A multirotor's water lance, an aluminium tube 20 mm in diameter, hangs under a keel beam 50 mm wide in two clamps 100 mm apart, and this part is the lower half of each clamp. The upper half ends 0.5 mm above the tube's axis, and two M6 bolts run from below, 16 mm to either side of the axis, through both halves and the keel. When someone pushes the nozzle with 100 N, the front clamp sees about 420 N, which may pull straight down on this half; it is exposed to spray, the tube must neither slide nor be crushed, and 40 are needed a year.

Taken as a small beam across its two bolts, this half sees 420 N × 32 mm / 4 = 3.4 N m. I make it 15 mm deep from the tube's axis, which leaves 5 mm of metal under the bore. At 24 mm long that section bears about 34 MPa from the push, an easy load for 6061.

The bolts' own pull bends it far more, as the gap between the halves stays open. At the 7 N m usual for M6, about 5.8 kN each, they would bring 5.8 kN × 16 mm = 93 N m, or 930 MPa, and bend this half for good. So they are tightened by only 1 N m beyond the torque that it takes to run their lock nuts down. That gives about 830 N each and 133 MPa, or 167 MPa with the push, against a yield of 240 MPa in 6061-T6. At a friction of 0.15 the two halves then hold the tube against some 500 N along it, and even if they pressed on it along two lines only, its 3 mm wall would bear about 125 MPa.

It is milled from bar, with a half-round seat of the tube's own 20 mm diameter, so the grip is spread over the surface. The block stops 0.5 mm short of the axis. With the upper half that leaves a 1 mm gap, and the bolts press on the tube before the halves can touch.

The 50 mm width matches the keel. The two 6.6 mm holes clear the seat by 2.7 mm at its widest point.

The part in FreeCAD (millimetres):

```python
"""Lance cap, built upside down: the tube's axis is the x axis, and the cap's underside lies at z = 15."""

import FreeCAD as App
import Part
from FreeCAD import Vector

CLEAR = {3: 3.4, 4: 4.5, 5: 5.5, 6: 6.6, 8: 9}  # ISO 273 medium
KEEL_W = 50
LANCE_D = 20
KEEL_BOLT_Y = 16
CLAMP_L = 24
CLAMP_GAP = 1
CAP_H = 15

height = CAP_H

clamp = Part.makeBox(CLAMP_L, KEEL_W, height - CLAMP_GAP / 2,
                     Vector(-CLAMP_L / 2, -KEEL_W / 2, CLAMP_GAP / 2))
clamp = clamp.cut(Part.makeCylinder(LANCE_D / 2, CLAMP_L, Vector(-CLAMP_L / 2, 0, 0), Vector(1, 0, 0)))
for y in (-KEEL_BOLT_Y, KEEL_BOLT_Y):
    clamp = clamp.cut(Part.makeCylinder(CLEAR[6] / 2, height, Vector(0, y, 0)))

result = clamp
Part.show(result)
```
